Sheets of this shape form the 70 mm long stator core of a six-pole servo motor. Datum: the motor's axis, y up.

- Rotor: 40 mm over its band, up to 4500 rpm. A 40 mm bearing also passes through the core at assembly.
- Winding: nine coils, one to a tooth, each 112 turns of 0.71 mm wire, laid by a needle; slots are lined 0.5 mm thick.
- Housing: aluminium, bored 90 ±0.011 mm, may be heated to 170 °C for assembly. The core must still be gripped at 100 °C.
- A 3 mm dowel points down at x 15.4, its tip 39.6 mm above the axis, and must clock the core.
- Peak torque: 11.9 N m.
- The sheets must hold together as one block before winding.
- 840,000 sheets a year.

Six poles at 4500 rpm give 225 Hz, which 0.5 mm M400-50A sheet handles without the price of thinner grades. At 840,000 a year a progressive die is the obvious tool. The strip carries bonding varnish, so 140 sheets cure into a block.

The 41.4 mm bore leaves 0.7 mm round rotor and bearing. Teeth are 8 mm wide. Each side of the yoke carries up to about 0.6 of a tooth's flux, so it needs about 5 mm; its thinnest place, behind the slots, has 5.2 mm. Slot mouths are 2.5 mm wide to pass the wire.

The rim is 90.1 mm, +0.095/0. That gives 0.09 to 0.21 mm of interference, against 0.08 mm lost at 100 °C; heating the housing opens it by 0.32 mm. The dowel's notch is 3.1 mm wide and sits behind a tooth, where more than 5 mm of steel remains between it and the slots.

The part in CadQuery (millimetres):

```python
"""Lamination."""

from math import cos, radians, sin
import cadquery as cq

SIZE = 100
DOWEL_D = 3
LONG_DOWEL_L = 10
SEAT_DEPTH = 0.4
STATOR_D = 90
STATOR_BORE = 41.4
SHRINK = 0.1  # the frame is shrunk on at 170 C, and loses 0.08 of this at 100 C
STATOR_KEY_AT, STATOR_KEY_PLAY = 15.4, 0.1  # a dowel in a notch behind a tooth clocks the stack and backs up the fit
SHEET = 0.5
TEETH = 9
TOOTH_W, TOOTH_TIP, SLOT_BOTTOM, SLOT_MOUTH, MOUTH_END, SLOT_R = 8, 22.8, 37.5, 2.5, 21.9, 1
BOX_SEAT = SIZE / 2 - SEAT_DEPTH
TOOTH_ANGLES = [90 + 360 / TEETH * (k + 0.5) for k in range(TEETH)]


def slot_corners():
    """A slot's corners about its own middle line, from one side of its mouth round to the other."""
    half = radians(180 / TEETH)
    flank = [
        (u * cos(half) + TOOTH_W / 2 * sin(half), TOOTH_W / 2 * cos(half) - u * sin(half))
        for u in (TOOTH_TIP, SLOT_BOTTOM)
    ]
    side = [(MOUTH_END, -SLOT_MOUTH / 2), *flank]
    return [*side, (SLOT_BOTTOM / cos(half), 0), *[(x, -y) for x, y in side[::-1]]]


SLOT_ANGLES = [a - 180 / TEETH for a in TOOTH_ANGLES]


def slot():
    inside = STATOR_BORE / 2 - 2
    start = (inside, -SLOT_MOUTH / 2)
    opening = (
        cq.Sketch()
        .polygon([start, *slot_corners(), (inside, SLOT_MOUTH / 2), start])
        .vertices()
        .fillet(SLOT_R)
    )
    return cq.Workplane("XY").placeSketch(opening).extrude(SHEET)


def toothed(outside, bore):
    plate = cq.Workplane("XY").circle(outside / 2).circle(bore / 2).extrude(SHEET)
    opening = slot()
    for a in SLOT_ANGLES:
        plate = plate.cut(opening.rotate((0, 0, 0), (0, 0, 1), a))
    return plate


def key_notch():
    return (
        cq.Workplane("XY", origin=(STATOR_KEY_AT, BOX_SEAT - LONG_DOWEL_L - 0.4, 0))
        .box(DOWEL_D + STATOR_KEY_PLAY, 5, SHEET, centered=(True, False, False))
        .edges("|Z")
        .fillet(0.5)
    )


result = toothed(STATOR_D + SHRINK, STATOR_BORE).cut(key_notch())
```
